Design the wheel of a 30 cm exhaust fan. It must move at least 950 m³/h of free air at 1,550 rpm, on no more than 40 W, turning anticlockwise seen from the room and blowing away from it.

Datum: the axis, and the front face of the hub's flange, on which the wheel seats.

- Hub: flange 45 mm across, spigot 18 mm, three 3.2 mm holes at radius 17.5.
- A flat-bottomed cap, 80 mm across, sits in front. Its three hooks, 6 mm wide, reach backward at radius 28 to 29, midway between the hub's holes, with barbs outward.
- Drum bore: 300 mm, perhaps a few millimetres out of round.
- Guard legs at the wall end 25 mm ahead of the datum, at radius 147. Stay 8 mm clear.
- The motor, 139 mm across, starts 28 mm behind.

The shop has no deep-drawing press. Kitchen grease settles on everything.

One pressing in 1.2 mm galvanised DX51D gives dome and five blades together, all at one pitch, with no paint. A five-armed blank is formed, then trimmed and pierced.

The diameter of 280 mm leaves 10 mm to the bore for an out-of-round drum. At mid-blade, 17.3 m/s × tan 26° = 8.4 m/s, against the 5.9 m/s that the flow needs through the ring the blades sweep, from radius 73 to 140. Blades 74 mm wide stay apart at the dome's edge, so one die can form them.

Each blade has a rib about 3 mm high and turned edges against flutter. A 10° forward rake brings the blades' pull nearer the plane of the dome's crest and eases the skirt. Without a deep draw, the dome's flanks slope at 45°.

The middle is sunk 8 mm, with a flat floor for hub and cap. It has an 18.2 mm hole for the spigot, three rivet holes, and three slots of 3 × 7.5 mm, whose outer edges catch the cap's barbs.

The part in FreeCAD (millimetres):

```python
"""Impeller."""

import math
import FreeCAD as App
import Part
from FreeCAD import Vector

IMPELLER_R = 140
IMPELLER_T = 1.2
WELL_R, CREST_IN, CREST_OUT, CREST_H, DOME_R = 43, 51, 59, 8, 73
SKIRT_SLOPE, FORM_BASE, FORM_R, ROOT_R = 45, -36, 5, 5
BLADES, BLADE_START = 5, 44
PITCH, BLADE_Z, RAKE = 26, -9, 10
LEAD_W, LEAD_FLAT, LEAD_SLOPE, BROW_SLOPE = 39, 31, 0, 60  # from the rib to the leading edge and to its bend; its slope and the die's beyond it
TRAIL_W, TRAIL_FLAT, TRAIL_SLOPE = 35, 27, 45
RIB_W, RIB_H, CORNER_R, NOTCH_R = 16, 4, 3, 7
NECK_W, NECK_X, SHOULDER_X = 30, 60, 80  # the leading edge draws in at the root
SPIGOT_D = 18
SPIGOT_HOLE = SPIGOT_D + 0.2
RIVETS = 3
RIVET_HOLE = 3.2
RIVET_R = 17.5
HOOKS = 3
HOOK_R = 29
HOOK_ANGLE = 60
SLOT_W = 3
SLOT_L = 7.5
SLOT_R = 0.5

ORIGIN, X_AXIS, Z_AXIS = Vector(0, 0, 0), Vector(1, 0, 0), Vector(0, 0, 1)


def tan(degrees):
    return math.tan(math.radians(degrees))


def upright_edges(prism):
    return [e for e in prism.Edges if e.BoundBox.ZLength > 1]


def form_profile(points, radius, lift):
    """A closed profile, rounded at all corners but those on its base, and grown by the lift."""
    low = min(y for _, y in points)
    corners = [Vector(x, y, 0) for x, y in points]
    edges = []
    last = corners[-1]
    for i, corner in enumerate(corners):
        if corner.y < low + 0.01:
            edges.append(Part.LineSegment(last, corner).toShape())
            last = corner
            continue
        back = (corners[i - 1] - corner).normalize()
        ahead = (corners[i + 1] - corner).normalize()
        half_angle = back.getAngle(ahead) / 2
        setback = radius / math.tan(half_angle)
        start, end = corner + back * setback, corner + ahead * setback
        middle = corner + (back + ahead).normalize() * (radius / math.sin(half_angle) - radius)
        edges.append(Part.LineSegment(last, start).toShape())
        edges.append(Part.Arc(start, middle, end).toShape())
        last = end
    face = Part.Face(Part.Wire(edges))
    if lift:
        face = face.makeOffset2D(lift, 2)  # 2: sharp corners stay sharp
    return face


def blade_form(lift):
    """Across a blade: turned trailing edge, rib, turned leading edge, and down to the base."""
    trail, lead, low = (-TRAIL_FLAT, -TRAIL_FLAT * tan(PITCH)), (LEAD_FLAT, LEAD_FLAT * tan(PITCH)), 1.5 * FORM_BASE
    c, s = math.cos(math.radians(PITCH)), math.sin(math.radians(PITCH))
    rib = [(x * c - h * s, x * s + h * c) for x, h in ((-RIB_W / 2, 0), (0, RIB_H), (RIB_W / 2, 0))]
    brow = (LEAD_W + FORM_R, lead[1] - (LEAD_W + FORM_R - LEAD_FLAT) * tan(LEAD_SLOPE))
    heel = (-TRAIL_W - FORM_R, trail[1] - (TRAIL_W + FORM_R - TRAIL_FLAT) * tan(TRAIL_SLOPE))
    ends = (heel[0] - (heel[1] - low) / tan(BROW_SLOPE), low), (brow[0] + (brow[1] - low) / tan(BROW_SLOPE), low)
    profile = form_profile([ends[0], heel, trail, *rib, lead, brow, ends[1]], FORM_R + IMPELLER_T, lift)
    above_base = Part.makeBox(
        4 * IMPELLER_R, 4 * IMPELLER_R, 2 * IMPELLER_R, Vector(-2 * IMPELLER_R, -2 * IMPELLER_R, FORM_BASE - lift)
    )
    blade = profile.translated(Vector(0, 0, BLADE_START - DOME_R)).extrude(Vector(0, 0, IMPELLER_R))
    # the profile's x runs along y, and its normal points outwards and up by the rake
    raked = App.Rotation(Vector(0, 1, 0), Vector(-tan(RAKE), 0, 1), Vector(1, 0, tan(RAKE)), "ZXY")
    blade.Placement = App.Placement(Vector(DOME_R, 0, BLADE_Z), raked) * blade.Placement
    return blade.common(above_base)


def impeller_form(lift):
    """All that lies behind the impeller's back face (lift 0) or its front face (lift of one thickness)."""
    skirt = CREST_OUT + (CREST_H - FORM_BASE) * tan(SKIRT_SLOPE)
    half = [(WELL_R, 0), (CREST_IN, CREST_H), (CREST_OUT, CREST_H), (skirt, FORM_BASE)]
    right_side = Part.makePlane(2 * IMPELLER_R, 2 * IMPELLER_R, Vector(0, -IMPELLER_R, 0))
    profile = form_profile([(-r, z) for r, z in half[::-1]] + half, FORM_R, lift).common(right_side).Faces[0]
    dome = profile.rotated(ORIGIN, X_AXIS, 90).revolve(ORIGIN, Z_AXIS, 360)

    blade = blade_form(lift)
    blades = [blade.rotated(ORIGIN, Z_AXIS, i * 360 / BLADES) for i in range(BLADES)]
    form = dome.multiFuse(blades).removeSplitter()

    # the blades meet the dome in the only edges above the base that are neither straight nor circular
    roots = [
        e
        for e in form.Edges
        if not isinstance(e.Curve, (Part.Line, Part.Circle)) and e.CenterOfMass.z > FORM_BASE - lift + 0.01
    ]
    return form.makeFillet(ROOT_R + IMPELLER_T - lift, roots)


def impeller_outline(base, height):
    trail_tip = Vector(math.sqrt(IMPELLER_R**2 - TRAIL_W**2), -TRAIL_W, 0)
    lead_tip = Vector(math.sqrt(IMPELLER_R**2 - LEAD_W**2), LEAD_W, 0)
    tip = Part.Arc(trail_tip, Vector(IMPELLER_R, 0, 0), lead_tip).toShape()
    sides = Part.makePolygon(
        [
            lead_tip,
            Vector(SHOULDER_X, LEAD_W, 0),
            Vector(NECK_X, NECK_W, 0),
            ORIGIN,
            Vector(BLADE_START, -TRAIL_W, 0),
            trail_tip,
        ]
    )
    blade = Part.Face(Part.Wire([tip] + sides.Edges)).translated(base).extrude(Vector(0, 0, height))
    blades = [blade.rotated(ORIGIN, Z_AXIS, i * 360 / BLADES) for i in range(BLADES)]
    outline = Part.makeCylinder(DOME_R, height, base).multiFuse(blades).removeSplitter()

    def at_tip(edge):
        return math.hypot(edge.CenterOfMass.x, edge.CenterOfMass.y) > IMPELLER_R - 1

    outline = outline.makeFillet(NOTCH_R, [e for e in upright_edges(outline) if not at_tip(e)])
    return outline.makeFillet(CORNER_R, [e for e in upright_edges(outline) if at_tip(e)])


base = Vector(0, 0, FORM_BASE + IMPELLER_T)
height = -2 * FORM_BASE
spigot_hole = Part.makeCylinder(SPIGOT_HOLE / 2, height, base)
rivet_hole = Part.makeCylinder(RIVET_HOLE / 2, height, base + Vector(RIVET_R, 0, 0))
rivet_holes = [rivet_hole.rotated(ORIGIN, Z_AXIS, i * 360 / RIVETS) for i in range(RIVETS)]
hook_slot = Part.makeBox(SLOT_W, SLOT_L, height, base + Vector(HOOK_R - SLOT_W, -SLOT_L / 2, 0))
hook_slot = hook_slot.makeFillet(SLOT_R, upright_edges(hook_slot))
hook_slots = [hook_slot.rotated(ORIGIN, Z_AXIS, HOOK_ANGLE + i * 360 / HOOKS) for i in range(HOOKS)]
blank = impeller_outline(base, height).cut([spigot_hole] + rivet_holes + hook_slots)

impeller = impeller_form(IMPELLER_T).cut(impeller_form(0)).common(blank)

result = impeller
Part.show(result)
```
